Each of a quadcopter's four arms carries one motor. Distances run from the frame's centre along the arm (x) and across it (y).

- The root is clamped between two flat plates that end at x = 88, by M4 screws at x = 32 and 66.5.
- The motor axis is at x = 325: four M4 on a 30 mm circle, four M3 on a 19 mm circle, all at 45° to the arm. The shaft end is 9 mm across.
- The motor pulls 86 N square to the plates and may tilt 2° at most.
- The other arms lie at 90° and should brace this one.
- A central key has a 13.9 mm square hub and a 6.4 mm wide finger reaching x = 15.
- Also in the way: a 5.7 mm screw head at x = 21.6 and, on one side or the other, an M4 screw at (18.4, ±18.4) and removable M3 screws at (22.3, ±22.3) and (32.9, ±11.7).
- With its own screws and the M3 screws out, the arm must pull straight outward.
- 8,000 a year; rain and crashes.

Tilt sets the section. Over the 237 mm beyond the plates, a 20 × 10 mm arm in carbon-epoxy of 55 GPa tilts 1.5°; 8 mm thick, it would tilt about 3°. The listed material is phenolic laminate, for proving fits. At about 8 GPa it tilts some 10°, so it misses the target and must not fly.

The arm is routed from 10 mm sheet, in carbon with the 0° plies along it. The root widens toward the centre, because the outer screw hole is the weakest section: 22 N·m over 327 mm³ is 68 MPa.

The root ends in 45° mitres that butt on the neighbours. Everything that must pass during removal has an opening toward the centre: a 6.5 mm fork for key and screw head, and a step in each mitre for the M4 screw. Notches 5 mm wide in both flanks clear the M3 screws at x = 32.9. The motor pad is 31 mm wide, which leaves about 2.7 mm outside the M4 holes.

The model, in CadQuery:

```python
"""Arm."""

import math
import cadquery as cq

ARM_T = 10
ARM_CHAMFER = 0.5
M3_CLEAR = 3.2
M4_CLEAR = 4.2
ACCESS_D = 6.5  # passes the head of a stack screw
STACK_PITCH = 30.5  # M3 square of flight and motor controllers
MOTOR_CIRCLE = 30  # 4 x M4, motors of the 4720 and 5315 classes
SMALL_MOTOR_CIRCLE = 19  # 4 x M3, motors of the 3115 class
MOTOR_R = 325
ARM_W = 20
SHAFT_D = 11
PAD_W = 31.5
PAD_WAIST_W = 27
PAD_CORNER = 11  # each side of the motor axis
PAD_FLARE = 33  # inboard of the motor axis
PAD_POINT = 44  # outboard of the motor axis, to where the flanks would meet
PAD_CORNER_R, PAD_WAIST_R, FLARE_R, TIP_R = 5, 25, 70, 3
ROOT_SCREWS = (32, 66.5)  # from the frame's centre
CROSS_SCREW = 26
ROOT_W = 28.5
ROOT_TAPER_END = 92
MITRE_R, ROOT_R, TAPER_R = 1, 3, 100  # the roots butt against each other along the frame's axes
STEP_R = 2.5  # a step in each mitre passes the cross screw
PASS_W, PASS_NECK, PASS_R = 5, 19, 2.4  # a notch in each flank passes an accessory screw
FORK_R = 3  # the root is forked round the key and the head of a stack screw
KEY_HUB = 14
KEY_R = 2.5
ACCESSORY_X, ACCESSORY_Y = 31.5, 15  # M3 screws of a payload mount pass the roots and the deck, to nuts in the bay


def polar(r, degrees, x=0):
    return x + r * math.cos(math.radians(degrees)), r * math.sin(math.radians(degrees))


ROOT_POINTS = [(r, 0) for r in ROOT_SCREWS]
MOTOR_POINTS = [polar(MOTOR_CIRCLE / 2, a, MOTOR_R) for a in range(45, 360, 90)]
SMALL_MOTOR_POINTS = [polar(SMALL_MOTOR_CIRCLE / 2, a, MOTOR_R) for a in range(45, 360, 90)]


def rounded(corners):
    """A polygon from its corners (x, y, radius)."""
    points = [(x, y) for x, y, _ in corners]
    shape = cq.Sketch().polygon(points + points[:1])
    for x, y, radius in corners:
        if radius:
            shape = shape.vertices(cq.selectors.NearestToPointSelector((x, y, 0))).fillet(radius).reset()
    return shape


def symmetric(half):
    """The same from the corners on one side of the x axis."""
    return rounded(half + [(x, -y, radius) for x, y, radius in reversed(half) if y])


def arm_outline():
    """Fork and steps are open toward the centre, so an arm slides out once its own two screws and any M3 screw in its notches are drawn."""
    heel, cross = KEY_HUB / 2, CROSS_SCREW / math.sqrt(2)
    horn, notch = cross + STEP_R, (ACCESSORY_X + ACCESSORY_Y) / math.sqrt(2)
    return symmetric([
        (MOTOR_R + PAD_POINT, 0, TIP_R),
        (MOTOR_R + PAD_CORNER, PAD_W / 2, PAD_CORNER_R),
        (MOTOR_R, PAD_WAIST_W / 2, PAD_WAIST_R),
        (MOTOR_R - PAD_CORNER, PAD_W / 2, PAD_CORNER_R),
        (MOTOR_R - PAD_FLARE, ARM_W / 2, FLARE_R),
        (ROOT_TAPER_END, ARM_W / 2, TAPER_R),
        (notch + PASS_W / 2, ROOT_W / 2, MITRE_R),
        (notch + PASS_W / 2, PASS_NECK / 2, PASS_R),
        (notch - PASS_W / 2, PASS_NECK / 2, PASS_R),
        (notch - PASS_W / 2, ROOT_W / 2, MITRE_R),
        (2 * horn - ROOT_W / 2, ROOT_W / 2, ROOT_R),
        (horn, horn, MITRE_R),
        (horn, cross - STEP_R, STEP_R),
        (cross - STEP_R, cross - STEP_R, MITRE_R),
        (heel, heel, MITRE_R),
        (heel, ACCESS_D / 2, KEY_R),
        (STACK_PITCH / math.sqrt(2) + ACCESS_D / 2, ACCESS_D / 2, FORK_R),
    ])


result = (
    cq.Workplane("XY")
    .placeSketch(arm_outline())
    .extrude(ARM_T)
    .faces(">Z")
    .workplane(origin=(0, 0, 0))
    .pushPoints([(MOTOR_R, 0)])
    .hole(SHAFT_D)
    .pushPoints(ROOT_POINTS)
    .hole(M4_CLEAR)
    .faces("|Z")
    .edges()
    .chamfer(ARM_CHAMFER)
    .pushPoints(MOTOR_POINTS)
    .hole(M4_CLEAR)
    .pushPoints(SMALL_MOTOR_POINTS)
    .hole(M3_CLEAR)
)
```
